Players change team by pressing a key on top of a toy tank; this part passes the finger's push to a switch inside. Heights are from the top of the switch's plunger, plan positions from its axis.

- Switch: plunger 3.5 mm across, 1.6 N, 0.25 mm travel.
- Cover opening: a pentagon with corners (−5.4, 0), (−2, ±4.9) and (4.4, ±2.9), enlarged by 0.2 mm all round.
- The cover's underside at the opening is 2.1 mm up, its outer rim 5.0 mm up.
- The hit sensor's window, with corners (−7, ±2) and (−3.5, ±3.8), runs into the opening's rear corner, so the cover has no rim or underside there.
- Two bosses of the cover, 4 mm across, stand at (−2.6, ±8.4).
- The key goes in from below, must not come out through the opening, and must be blue like the tank's wheels and side panels. Lamps on the switch's board show the team.
- It withstands a 10 N push.
- 100,000 a year.

Travel is only 0.25 mm, so the heights matter most. The top stands 5.3 mm above the plunger, 0.3 mm proud of the rim, and is still just proud when the switch bottoms. A shallow dish, 0.5 mm deep, finds the fingertip.

I mould it in blue ABS, which needs no paint. The outline leaves 0.2 to 0.25 mm to the opening all round. Below it a 1 mm flange overlaps the opening by 0.7 mm a side, except at the rear corner, which lies in the sensor's window. The other four corners stay under the cover, so the key can't be pulled out. The flange lies 0.3 mm under the cover, so the cover never holds the switch down.

The inside is hollowed to keep the walls at 1.2 to 1.7 mm, and a 2 mm stem in the middle rests on the plunger. A 10 N push puts 10 / 3.1 = 3 MPa on it, which is harmless.

The model, in FreeCAD:

```python
"""Button, in the tank's coordinates: the top of the switch's plunger is at z = 64.3, its axis at x = -26, y = 0."""

import math
import FreeCAD as App
import Part
from FreeCAD import Vector

DRAFT = 0.7  # degrees, on ribs, bosses and cores
BUTTON = [(-31.4, 0), (-28, 4.9), (-21.6, 2.9)]
BUTTON_X = -26
BUTTON_TOP = 69.6
BUTTON_SEAT = 66.4
BUTTON_LIFT = 0.3
BOARD_T = 1.2
TOP_BOARD_Z = 58.8
TACT_H = 4.3


def across(half):
    """The outline that is symmetric about its first axis."""
    return [*half, *[(a, -b) for a, b in reversed(half) if b]]


def grown(points, by):
    """The polygon with every side moved outward."""
    pairs = list(zip(points, [*points[1:], points[0]]))
    sides = [Vector(b[0] - a[0], b[1] - a[1], 0).normalize() for a, b in pairs]
    way = math.copysign(1, sum(a[0] * b[1] - b[0] * a[1] for a, b in pairs))
    normals = [Vector(s.y * way, -s.x * way, 0) for s in sides]
    moves = [(m + n) * (by / (1 + m.dot(n))) for m, n in zip([normals[-1], *normals], normals)]
    return [(p[0] + m.x, p[1] + m.y) for p, m in zip(points, moves)]


def loop(points, height, r):
    """The closed outline at this height, its corners rounded to r."""
    corners = [Vector(a, b, height) for a, b in points]
    arcs = []
    for i, p in enumerate(corners):
        back = (corners[i - 1] - p).normalize()
        ahead = (corners[(i + 1) % len(corners)] - p).normalize()
        half = math.acos(back.dot(ahead)) / 2
        reach = r / math.tan(half)
        middle = p + (back + ahead).normalize() * (r / math.sin(half) - r)
        arcs.append((p + back * reach, middle, p + ahead * reach))
    edges = []
    for i, (start, middle, end) in enumerate(arcs):
        edges.append(Part.Arc(start, middle, end).toShape())
        edges.append(Part.LineSegment(end, arcs[(i + 1) % len(arcs)][0]).toShape())
    return Part.Wire(edges)


def slope(length, draft=DRAFT):
    return abs(length) * math.tan(math.radians(draft))


def tapered(points, root, tip, r):
    """A drafted prism that has this outline at its tip and grows toward its root."""
    more = slope(tip - root)
    return Part.makeLoft([loop(grown(points, more), root, r + more), loop(points, tip, r)], True, True)


def button_plan(more):
    return grown(across(BUTTON), more)


stem_end, flange_top = TOP_BOARD_Z + BOARD_T + TACT_H, BUTTON_SEAT - BUTTON_LIFT  # it lies on the switch, clear of its seat

button = tapered(button_plan(-0.05), flange_top - 0.1, BUTTON_TOP, 0.7)
top_edges = [e for e in button.Edges if abs(e.CenterOfMass.z - BUTTON_TOP) < 1e-4]
button = button.makeFillet(0.3, top_edges)

flange = Part.Face(loop(button_plan(0.9), flange_top - 1, 1.6)).extrude(Vector(0, 0, 1))  # flange that traps it
button = button.fuse(flange).removeSplitter()
button = button.cut(tapered(button_plan(-1.3), flange_top - 1.1, BUTTON_TOP - 1.7, 0.3))

stem_length = BUTTON_TOP - 1.5 - stem_end
stem = Part.makeCone(1, 1 + slope(stem_length), stem_length, Vector(BUTTON_X, 0, stem_end))
button = button.fuse(stem).removeSplitter()

dish = Part.makeSphere(9, Vector(BUTTON_X, 0, BUTTON_TOP + 8.5), Vector(0, -1, 0))  # dish for the fingertip
button = button.cut(dish).removeSplitter()

result = button
Part.show(result)
```
